- Supports the free end of a ball screw in a linear module. Sizes in mm: x to the right seen from the motor, z up from the bed, y outward from the guide rail's end face.
- Rail end: M4 threads at x ±36.5, z 7 and 17; two 4 mm dowels at x ±27, z 7 stand out by 5 and set the bearing's position.
- Bearing 6200, 30 across, at x 0, z 32, y 0 to 9. It is held on the screw, goes in last from outside, takes radial load only and must slide 0.15 as the screw warms.
- Rubber bumper at x -17.5, z 40.5, with a stem 5.5 across and 5 long. A stalled carriage presses it with 694 N.
- Optional dust cover: two M3 screws from above at x ±37.5, y 5, z 60.
- Only the rail may touch the bed.
- One fitter holds the module up, so weight counts.
- Indoors, light dust; 1,500 a year.

The bearing has to slide and goes in from outside, so its seat is a plain 30 mm bore right through, without a shoulder. The plate is 10 mm thick, which covers the 9 mm ring and a 0.5 mm lead-in.

It is milled from 6061-T6, at about a third of steel's weight. Bore and dowel holes are cut in one set-up, so the dowels put the bearing back on its axis after a change. The dowel holes are blind, which keeps the pins captive.

The bumper load bends the plate most just above the upper screws, where bore and counterbores leave about 56 mm of width: 694 N × 22 mm / (56 × 10² / 6) = 16 MPa on average, little for this alloy. A 5 mm hole grips the bumper's 5.5 mm stem.

The M4 heads sink 0.5 mm below the outer face. The lower edge stays 1.5 mm off the bed, and the top reaches 60 mm for the cover's screws.

CAD program (FreeCAD, mm):

```python
"""End plate."""

import FreeCAD as App
import Part
from FreeCAD import Vector

AXIS = 32  # screw above the rail's foot
PITCH = {2.5: 0.45, 3: 0.5, 4: 0.7, 5: 0.8, 6: 1}  # ISO coarse threads
CLEAR = {2.5: 2.9, 3: 3.4, 4: 4.5, 5: 5.5, 6: 6.6}
BREAK, LEAD_IN = 0.3, 0.5  # chamfers of dowel holes and tapped holes, and of the bearing seat
DOWN = Vector(0, 0, -1)
FORE = Vector(0, -1, 0)
AFT = Vector(0, 1, 0)
END_TIES = [(s * 36.5, z) for s in (-1, 1) for z in (7, 17)]  # M4 screws of the end plate
DOWELS = [(s * 27, 7) for s in (-1, 1)]  # in the rail's end; they set the bearing's position
DOWEL_SLIP = 4.02
DOWEL_ROOM = 6
HOUSING_W, HOUSING_LOW, HOUSING_H, REBATE, REBATE_Z, HOOD_PITCH, HOOD_DEPTH = 83, 1.5, 60, 1, 47, 75, 6
END_T, END_CBORE, END_SEAT = 10, 7.5, 5.5
FREE_D = 30
STEM_L = 5
STEM_HOLE = 5
FAR_BUMPER = (-17.5, 40.5)


def mirrored(half):
    return half + [(-x, z) for x, z in reversed(half)]


def at_y(places, y):
    return [Vector(x, y, z) for x, z in places]


def holes(shape, places, along, d, depth):
    for p in places:
        shape = shape.cut(Part.makeCylinder(d / 2, depth, p, along))
    return shape


def tapers(shape, places, along, d, end, depth):
    for p in places:
        shape = shape.cut(Part.makeCone(d / 2, end / 2, depth, p, along))
    return shape


def chamfered(shape, places, along, d, depth, size=BREAK):
    shape = holes(shape, places, along, d, depth)
    return tapers(shape, places, along, d + 2 * size, d, size)


def tapped(shape, places, along, m, depth):
    shape = chamfered(shape, places, along, m, depth)
    return holes(shape, places, along, m - PITCH[m], depth + 3 * PITCH[m])


HOUSING = mirrored([(HOUSING_W / 2, HOUSING_LOW), (HOUSING_W / 2, REBATE_Z), (HOUSING_W / 2 - REBATE, REBATE_Z), (HOUSING_W / 2 - REBATE, HOUSING_H)])


def hood_holes(y):
    """M3 holes on a housing's top, for the optional dust cover."""
    return [Vector(s * HOOD_PITCH / 2, y, HOUSING_H) for s in (-1, 1)]


outline = at_y(HOUSING, 0)
plate = Part.Face(Part.makePolygon(outline + outline[:1])).extrude(AFT * END_T)
plate = chamfered(plate, [Vector(0, END_T, AXIS)], FORE, FREE_D, END_T, LEAD_IN)
plate = chamfered(plate, at_y(DOWELS, 0), AFT, DOWEL_SLIP, DOWEL_ROOM)
plate = holes(plate, at_y(END_TIES, 0), AFT, CLEAR[4], END_T)
plate = holes(plate, at_y(END_TIES, END_SEAT), AFT, END_CBORE, END_T)
plate = holes(plate, at_y([FAR_BUMPER], 0), AFT, STEM_HOLE, STEM_L + 1)
plate = tapped(plate, hood_holes(END_T / 2), DOWN, 3, HOOD_DEPTH)

result = plate.removeSplitter()
Part.show(result)
```
